Where a cable harness enters a robot's turning first joint, it has to be held still, so that the twist is taken up above that point. This bracket holds it.

Datum: the joint's axis, at the top of the floor plate.

- Floor plate: two M3 threads at X = -26, Y = ±5. Screws are driven from above.
- Harness: a bundle about 10 mm thick that rises along the axis. An ordinary cable tie must grip it 34 mm above the plate and must not slip off upward.
- The joint's cable entry begins 75 mm above the plate.
- Pull at the tie: up to 20 N in any direction, reversing with every turn of the joint.
- No sharp edge may touch the wires. Dry, indoors.
- Quantity: 1,200 a year.

A bent angle does this job in one piece: a foot for the screws and an upright beside the bundle. I make it from 3 mm DC01, 20 mm wide, laser cut and bent with a 3 mm inside radius.

The 20 N pull at 34 mm gives 0.68 N m at the bend. With a section modulus of 20 x 3² / 6 = 30 mm³, that is 23 MPa, low enough for a load that reverses.

The tie sits on a neck 8 mm wide and 10 mm long, centred at 34 mm. Above it the upright returns to full width for 4 mm, and that head keeps the tie on. The upright's face is 5 mm from the axis, so the bundle lies against it without being bent aside.

The screw holes are 18 mm from the upright, which leaves room for a driver. Tumbling takes the burrs off before zinc plating.

The part in build123d (millimetres):

```python
"""Cable riser.

The origin lies on top of the floor plate, at the back of the upright; the joint's axis stands at x = 8 here, so x = 0 is the brief's X = -8.
"""

from build123d import *

CLEARANCE = {2: 2.4, 2.5: 2.9, 3: 3.4, 4: 4.5, 5: 5.5, 6: 6.6, 8: 9, 10: 11}
UP = Rot(0, 0, 0)
ON_FLOOR = (Align.CENTER, Align.CENTER, Align.MIN)
RISER = (26, 20, 43)
RISER_HOLES = ((-18, -5), (-18, 5))
ANGLE_THICKNESS = 3


def several(places):
    return [places] if isinstance(places, Location) else list(places)


def spots(place, points):
    return [place * Pos(u, v, 0) for u, v in points]


def rod(d, z0, z1, places=UP, mode=Mode.ADD):
    with Locations(*(place * Pos(0, 0, z0) for place in several(places))):
        Cylinder(d / 2, z1 - z0, align=ON_FLOOR, mode=mode)


def block(x0, x1, y0, y1, z0, z1, place=UP, mode=Mode.ADD):
    with Locations(place * Pos(x0, y0, z0)):
        Box(x1 - x0, y1 - y0, z1 - z0, align=Align.MIN, mode=mode)


RISER_NECK = (8, 10, 4)  # width and length of the neck that takes the tie, and the head above it


def angle_bracket(foot, width, height):
    t = ANGLE_THICKNESS
    with BuildPart() as bracket:
        with BuildSketch(Plane.XZ) as side:
            Polygon((-foot, 0), (t, 0), (t, height), (0, height), (0, t), (-foot, t), align=None)
            fillet(side.vertices().sort_by_distance((0, t))[0], t)
            fillet(side.vertices().sort_by_distance((t, 0))[0], 2 * t)
        extrude(amount=width / 2, both=True)
    return bracket.part


(foot, width, height), (neck, length, head), t = RISER, RISER_NECK, ANGLE_THICKNESS
with BuildPart() as riser:
    add(angle_bracket(foot, width, height))
    for y0, y1 in ((-width, -neck / 2), (neck / 2, width)):
        block(-1, t + 1, y0, y1, height - head - length, height - head, mode=Mode.SUBTRACT)
    rod(CLEARANCE[3], 0, t, spots(UP, RISER_HOLES), Mode.SUBTRACT)

result = riser.part
```
